The lid closes a toy robot's gear case and carries the wheel's shaft. Datum: the shaft's axis, with z = 0 on the case's rim and z outward to the wheel (mm).

The rim is 26.4 wide and runs from y -13.2 to 39.4, with rounded ends; its wall is 1.3. Screws of 2.6 enter at (0, -14.8) and (7.6, 31.6). A fixed 2 mm gear pin at (0, 13.5) ends at z 1.4 and needs support; the gear on it reaches z -0.6.

The greased nylon shaft tapers from 8.31 at z 0 to 8.01 at z 14.4 and turns at 48 rpm. Its collar, of radius 5.2, ends at z -0.2. Its inner end runs on a second fixed 2 mm gear pin, on the axis from z -4 to 1.4, with 0.12 of play. The robot's body wall offers a round seat of 11.85 at about z 12 to 13. The wheel's flange begins at z 15.5.

The tyre brings 8 N across the shaft at z 24.6. Two per robot make 200,000 a year.

Lid and bearing are one piece in acetal, which runs well against greased nylon and saves a bush.

The tyre's load hangs far out, so the bearing is long. It reaches from the rim to z 14.4, just short of the wheel. Inside, the pin in the shaft has less play than the bore and bears first, at z -4. The 8 N at z 24.6 then puts 8 × 28.6 / 18.4 = 12 N on the bearing's outer end and 4 N on that pin. The boss is 11.55 across at the tip and lies in the body wall's seat close to that end, so the 1.6 mm plate is not left to carry the load alone.

The bore tapers with the shaft, from about 8.56 to 8.26. That keeps 0.25 of play all along and lets the mould's core pin draw.

A blind 2.12 hole in a small boss holds the gear pin's end. The boss stands 0.4 inward and stays 0.2 off the gear. Two lugs inside the case wall locate the lid, and a round ear carries the outer screw hole.

CAD program (build123d, mm):

```python
"""Gear lid. z = 0 lies on the case's rim; FIRST_GEAR_Z, GEAR_PIN_Z, OUTPUT_Z and BEARING_END count from the case's far face, CASE_H further in."""

import math
from build123d import *

DRAFT, CORE_DRAFT = 1.0, 0.6
PLAY = 0.25  # running fits, on the diameter
CLEAR_D = 2.9
BOSS_D = 5.5
LEAD_IN = 0.3
DRIVE_X = 15
MODULE = 0.5
PINION_TEETH = 12
WHEEL_TEETH = 42
CENTRES = MODULE * (PINION_TEETH + WHEEL_TEETH) / 2
GEAR_STEP = 3.6
FIRST_GEAR_Z = 2.6
GEAR_PIN_L = 20
GEAR_PIN_Z = -1.2
GEAR_BORE = 2.12
CASE_R = 13.2
CASE_H = 17.4
CASE_WALL = 1.3
LID_T = 1.6
CASE_END, CASE_SCREWS = 39.4, [(0, -14.8), (7.6, 31.6)]
SHAFT_D = 7.6
BEARING_OD = 11.6
BEARING_END = 31.8
WHEEL_X = 49
DISC_INSIDE = [(9.3, 17.7), (9.5, 22), (11.3, 22), (11.6, 20.3), (22, 17.6), (25, 18), (29.2, 17.2), (29.7, 16)]
CUT = Mode.SUBTRACT


def tan(degrees):
    return math.tan(math.radians(degrees))


def outline(corners, inset=0.0, z=0.0):
    """A closed outline through corners (x, y) or (x, y, radius), moved inward by inset."""
    points = [Vector(c[0], c[1], z) for c in corners]
    if sum(a.cross(b).Z for a, b in zip(points, points[1:] + points[:1])) < 0:
        return outline(corners[::-1], inset, z)
    runs = []
    for k, (point, corner) in enumerate(zip(points, corners)):
        come, go = (point - points[k - 1]).normalized(), (points[(k + 1) % len(points)] - point).normalized()
        turn = math.atan2(come.cross(go).Z, come.dot(go))
        inward = Vector(-come.Y - go.Y, come.X + go.X).normalized()
        point += inward * inset / math.cos(turn / 2)
        radius = max(corner[2] - math.copysign(1, turn) * inset, 0.2) if len(corner) > 2 and corner[2] else 0
        reach = radius * abs(math.tan(turn / 2))
        runs.append((point - come * reach, point + inward * math.copysign(radius / math.cos(turn / 2) - radius, turn), point + go * reach, radius))
    edges = []
    for k, (start, middle, end, radius) in enumerate(runs):
        edges += [Edge.make_three_point_arc(start, middle, end)] if radius else []
        edges.append(Edge.make_line(end, runs[(k + 1) % len(runs)][0]))
    return Wire(edges)


def rectangle(x0, x1, y0, y1, r=0):
    return [(x0, y0, r), (x1, y0, r), (x1, y1, r), (x0, y1, r)]


def prism(corners, z0, z1, draft=DRAFT, inset=0.0, on=Plane.XY):
    """The outline at z0, extruded to z1 and narrowing on its way."""
    if not draft:
        return on * Solid.extrude(Face(outline(corners, inset, z0)), (0, 0, z1 - z0))
    return on * Solid.make_loft([outline(corners, inset, z0), outline(corners, inset + abs(z1 - z0) * tan(draft), z1)], ruled=True)


def peg(at, d, z0, z1, draft=CORE_DRAFT, on=Plane.XY):
    """A round of diameter d at z0 that narrows toward z1."""
    base, length = Plane((*at, z0), x_dir=(1, 0, 0), z_dir=(0, 0, math.copysign(1, z1 - z0))), abs(z1 - z0)
    return on * (Solid.make_cone(d / 2, d / 2 - length * tan(draft), length, base) if draft else Solid.make_cylinder(d / 2, length, base))


def turned(corners, inset=0.0, angle=360, start=0, on=Plane.XY):
    """The outline (radius, z) revolved about z."""
    return on * Solid.revolve(Plane.XZ * Face(outline(corners, inset)), angle, Axis.Z).rotate(Axis.Z, start)


def pair(solid):
    """A feature and its image on the lid's other side."""
    return [solid, solid.mirror(Plane.YZ)]


def lead_in(at, d, z, way):
    """The chamfer at the mouth of a bore that runs from z toward 'way'."""
    return Pos(*at) * turned([(0, z), (d / 2 + LEAD_IN, z), (d / 2 - 0.1, z + way * (LEAD_IN + 0.1)), (0, z + way * (LEAD_IN + 0.1))])


def pin_eye(d, mouth, end, on=Plane.XY):
    """A cored bore that narrows to d at its end, with its lead-in."""
    way, r = math.copysign(1, end - mouth), d / 2 + abs(end - mouth) * tan(CORE_DRAFT)
    return turned([(0, mouth - way), (r + 0.5, mouth - way), (r + 0.5, mouth), (r - 0.6 * tan(CORE_DRAFT), mouth + 0.6 * way), (d / 2, end), (0, end)], on=on)


def boss(at, top, root, d=BOSS_D, on=Plane.XY):
    return peg(at, d, top, root, -CORE_DRAFT, on)


OUTPUT_Z = FIRST_GEAR_Z + 3 * GEAR_STEP
SHAFT_WHEEL_Z = WHEEL_X - DRIVE_X - OUTPUT_Z  # the tyre's inner side, along the output shaft
HUB_END_Z = SHAFT_WHEEL_Z + DISC_INSIDE[0][1] - 0.3


def shaft_radius(z):
    """The journal's radius at z from the shaft's inner end; it tapers like the lid's bore."""
    return SHAFT_D / 2 + (HUB_END_Z - z) * tan(CORE_DRAFT)


PIN_A = (0, CENTRES)
CASE = rectangle(-CASE_R, CASE_R, -CASE_R, CASE_END, CASE_R - 0.5)

with BuildPart() as lid:
    with BuildSketch():
        add(Face(outline(CASE)))
        with Locations(CASE_SCREWS[0]):
            Circle(BOSS_D / 2 + 0.5)
        with Locations(*CASE_SCREWS):
            Circle(CLEAR_D / 2, mode=CUT)
    extrude(amount=LID_T)
    add(pair(prism(rectangle(CASE_R - CASE_WALL - 1.2, CASE_R - CASE_WALL - 0.1, 2 * CENTRES - 6, 2 * CENTRES - 1), 0, -2, 3)))  # lugs that locate it
    add([boss((0, 0), BEARING_END - CASE_H, 1, BEARING_OD - 0.05), boss(PIN_A, LID_T + 1, 1, 5), boss(PIN_A, -0.4, 1, 4.6)])
    add([peg(PIN_A, GEAR_BORE, -1, GEAR_PIN_Z + GEAR_PIN_L - CASE_H + 0.3, 0), lead_in(PIN_A, GEAR_BORE + 0.2, -0.4, 1)], mode=CUT)
    add(pin_eye(2 * shaft_radius(BEARING_END - OUTPUT_Z) + PLAY, 0, BEARING_END - CASE_H), mode=CUT)

result = lid.part
```
